A robot's wrist joint drives the next link through two flat aluminium faces, clamped by small screws. On bare faces the screws would slip at peak torque. This part goes between them.

Requirements, from the joint's axis:

- Peak torque is 46 N m, in both directions, without slip or play.
- Six M3 screws lie on a 19 mm circle, the first at 30°. Each clamps with 2.77 kN.
- A 13 mm pilot passes through the middle.
- A 2 mm locating pin stands at radius 9, at 180°.
- The hub's face is flat out to 29.2 mm. A seal's lip runs on its 30 mm rim, and nothing may stick out there.
- The faces are 0.2 mm apart when the joint is assembled.
- Two per arm, 1,000 a year.

Six screws at 2.77 kN on a 9.5 mm radius give 158 N m times the friction. The 46 N m peak therefore needs a friction of at least 0.29. Bare metal at about 0.15 would slip at 24 N m. A nickel coat with diamond grains bites into both faces and is counted at 0.4, which gives 63 N m.

The carrier is spring steel strip, 0.2 mm thick to suit the gap. It is hard enough that the grains press into the aluminium and not back into the shim. I laser-cut it, then coat it on both sides.

The outside is 29 mm, just inside the flat face, so no edge reaches the seal's lip. The holes are loose: 13.2 mm for the pilot, 3.4 mm for the screws and 2.4 mm for the pin. Pilot and pin do the locating; the shim only has to grip.

CAD program (build123d, mm):

```python
"""Friction shim 17. Between hub and link; its nickel-diamond coat bites into both."""

import math
from types import SimpleNamespace as Sizes
from build123d import *

CLEAR = {2: 2.4, 2.5: 2.7, 3: 3.4, 4: 4.5, 5: 5.5, 6: 6.6, 8: 9}
SHIM = 0.2  # as drawn; a bearing's shim is chosen by the bearing's measured width


def joint(**sizes):
    """A joint module. Its stations lie along z, inward from the output face."""
    j = Sizes(**sizes)
    j.ring0, j.roller0 = 1, 6
    j.roller1 = j.roller0 + j.roller[2]
    j.tube0, j.cup0 = j.roller1 - 10, j.roller1 + j.disc
    j.spline0 = j.cup0 + j.cup
    j.shaft0, j.spline1 = j.spline0 - 3.4, j.spline0 + j.spline
    j.seal0, j.case0 = j.spline1 + SPLINE_STEP + 0.1, j.spline1 + 4
    j.spring0 = j.seal0 + j.shaft_seal[2] + LEDGE
    j.front0 = j.spring0 + j.spring.fitted
    j.front1 = j.front0 + j.ball[2]
    j.rotor0, j.stack0 = j.front1 + 0.7, j.front1 + 1.2
    j.stack1 = j.stack0 + j.stack
    j.rotor1, j.back, j.floor = j.stack1 + 0.5, j.stack1 + 2, j.stack1 + j.winding + 0.8
    j.rear0 = j.back + LEDGE + SHIM
    j.rear1 = j.rear0 + j.ball[2]
    j.case1 = j.rear1 + BRAKE_SPIGOT
    j.brake_length = BRAKE_COIL + BRAKE_STAGE * j.discs
    j.brake1 = j.case1 + j.brake_length
    j.spigot0, j.steady0, j.motor_ring = j.brake1 - BRAKE_COIL - 0.6, j.brake1 - 1.5, j.brake1 + 0.3
    j.shaft1, j.steady1, j.output_ring = j.steady0 - j.tube_seal[2] - 0.3, j.steady0 + j.steady[2], j.motor_ring + RING_WIDTH + RING_GAP
    j.deck = j.brake1 + BRACKET
    j.board0 = j.deck + STANDOFF
    j.mouth = j.gear + 0.5  # the housing's bore
    j.tail = j.ball[0] - 1  # both ends of the motor shaft
    return j


BRAKE_COIL, BRAKE_STAGE, BRAKE_SPIGOT = 8, 5, 1.5  # a stage is a disc and its plate
BRACKET = 3
STANDOFF = 7
RING_WIDTH, RING_GAP = 3, 2.2  # encoder rings
SPLINE_STEP = 1.5
LEDGE = 0.8
WRIST_TAIL = dict(family="wrist", ball=(15, 24, 5), ball_name="6802", ball_split=17.9, steady=(10, 15, 4), steady_name="6700", tube=(10, 8.4), shaft_bore=11, flats=13.3, spigot=13,
                  shaft_seal=(15, 21, 3), tube_seal=(10, 14, 3), spring=Sizes(outside=23.6, bore=19.6, strip=0.3, waves=3, free=2.8, fitted=1.5, newtons=35),
                  brake=42, brake_circle=36, small=2.5, encoder=(17, 20), board=58, board_flat=22, post_circle=51, grommet=(3, 9, 11), circlip=(13.4, 1.1, 1, 2.1, 3.5, 1.7))
SMALL = joint(name="17", drive="wrist", nose=60, size=17, ratio=100, gear=60, teeth=43.2, spline=6.5, spline_pilot=47, spline_bolts=(54, 3, 20), cup=21.4, boss=(27.2, 11, 3.6), cup_bolts=(18, 4, 16), cup_washer=3, disc=3.5,
              roller=(25, 41, 8), shoulder=(36, 2.5), seal=(30, 37, 4), clamp_bolts=(50, 3, 10), flange=(70.6, 30, 34), flange_bolts=(66, 2.5, 10), band=(73.6, 27),
              pilot=13, hub_bolts=(19, 3, 14), hub_count=6, dowel=2, web=7, washer=38.5, stator=43, air=28, rotor_bore=19, stack=14, winding=3.5, rim=2, groove=6.5,
              case=(47.6, 4), discs=1, notch=6.4, tab=None, **WRIST_TAIL)


def polar(radius, angle, z=0.0):
    return Vector(radius * math.cos(math.radians(angle)), radius * math.sin(math.radians(angle)), z)


def circle(diameter, count, z, start=0.0):
    return [polar(diameter / 2, start + k * 360 / count, z) for k in range(count)]


def hub_screws(j, z):
    return circle(j.hub_bolts[0], j.hub_count, z, 180 / j.hub_count)


def dowel_place(j, z):
    return polar(j.cup_bolts[0] / 2, 180, z)


def washer_outline(outside, bore, *patterns):
    with BuildSketch(mode=Mode.PRIVATE) as outline:
        Circle(outside / 2)
        Circle(bore / 2, mode=Mode.SUBTRACT)
        for d, places in patterns:
            with Locations(*places):
                Circle(d / 2, mode=Mode.SUBTRACT)
    return outline.sketch


def friction_shim_outline(j):
    return washer_outline(j.seal[0] - 1, j.pilot + 0.2, (CLEAR[j.hub_bolts[1]], hub_screws(j, 0)), (j.dowel + 0.4, [dowel_place(j, 0)]))


j = SMALL

with BuildPart() as shim:
    extrude(friction_shim_outline(j), SHIM)

result = shim.part
```
